Design the sealing end of a purifier's gas port. Start from the weld end as zero. There it butts against a tube of 12.7 mm outside and 10.2 mm bore, and the joint is made with an orbital welding head. At the far end it presses on a flat metal gasket, 19.8 mm outside and 11.2 mm bore, with the standard bead: 14.5 mm circle, 0.4 mm proud, 0.8 mm radius. A loose nut pulls it forward. The nut's 15.5 mm back bore has a 0.3 mm chamfer inside, its back wall is 3 mm thick, the wall's inner face lies 3.2 mm behind the bead's tip, and the pocket ahead is 20.4 mm across. The nut must go on from the weld end, stand clear during welding, and later slide back over the joint and return without catching. The seal takes 16 to 30 kN. Gas is ultra-clean at 10 bar. Keep the length within 20 mm; we need 4,000 a year.

The nut's pull sets the material. It bears on the head between 16.1 and 18.8 mm, which is 74 mm², so 30 kN gives 405 MPa. I use strain-hardened 316L bar with a yield of at least 515 MPa, turned, with the bead cut last and polished to Ra 0.13 µm.

The head is 18.8 mm across, which clears the nut's pocket, and its back face is 3.2 mm behind the bead's tip. The 15.2 mm neck guides the nut with 0.3 mm of play, and a 0.3 mm root fillet sits inside the nut's chamfer.

The first 2 mm match the tube at 12.7 mm, so both walls melt equally. A 45° cone then leads the returning nut up onto the neck. At 16 mm overall, the nut's back face can stand 9.8 mm from the weld while the welding head is on.

The part in FreeCAD (millimetres):

```python
"""Gland."""

from math import sqrt

import FreeCAD as App
import Part
from FreeCAD import Vector

EDGE = 0.3
BORE = 10.2
BEAD_D, BEAD_H, BEAD_R = 14.5, 0.4, 0.8
BEAD_HALF = sqrt(BEAD_R**2 - (BEAD_R - BEAD_H) ** 2)
HEAD_D = 18.8
TUBE_D = 12.7  # weld end 12.7
WELD_END_L = 2  # equal walls under the weld
NECK_D = 15.2
NECK_LEAD = (NECK_D - TUBE_D) / 2  # leads the loose nut up onto the neck
GLAND_L = 16
HEAD_L = 3.2  # bears the sealing load of 16 to 30 kN


def arc(start, middle, end):
    """The edge of an arc through three points."""
    return Part.Arc(start, middle, end).toShape()


head, face = GLAND_L - HEAD_L, GLAND_L - BEAD_H

# weld end and neck
neck = Part.makePolygon([
    Vector(BORE / 2, 0, 0),
    Vector(TUBE_D / 2, 0, 0),
    Vector(TUBE_D / 2, 0, WELD_END_L),
    Vector(NECK_D / 2, 0, WELD_END_L + NECK_LEAD),
    Vector(NECK_D / 2, 0, head - EDGE),
])

# fillet under the head
k = EDGE * (1 - sqrt(0.5))
fillet = arc(
    Vector(NECK_D / 2, 0, head - EDGE),
    Vector(NECK_D / 2 + k, 0, head - k),
    Vector(NECK_D / 2 + EDGE, 0, head),
)

# head with its chamfered rim
r = BEAD_D / 2
rim = Part.makePolygon([
    Vector(NECK_D / 2 + EDGE, 0, head),
    Vector(HEAD_D / 2, 0, head),
    Vector(HEAD_D / 2, 0, face - EDGE),
    Vector(HEAD_D / 2 - EDGE, 0, face),
    Vector(r + BEAD_HALF, 0, face),
])

# the round sealing bead of a face seal
bead = arc(
    Vector(r + BEAD_HALF, 0, face),
    Vector(r, 0, GLAND_L),
    Vector(r - BEAD_HALF, 0, face),
)

bore = Part.makePolygon([
    Vector(r - BEAD_HALF, 0, face),
    Vector(BORE / 2, 0, face),
    Vector(BORE / 2, 0, 0),
])

profile = Part.Face(Part.Wire([neck, fillet, rim, bead, bore]))
result = profile.revolve(Vector(0, 0, 0), Vector(0, 0, 1), 360)
Part.show(result)
```
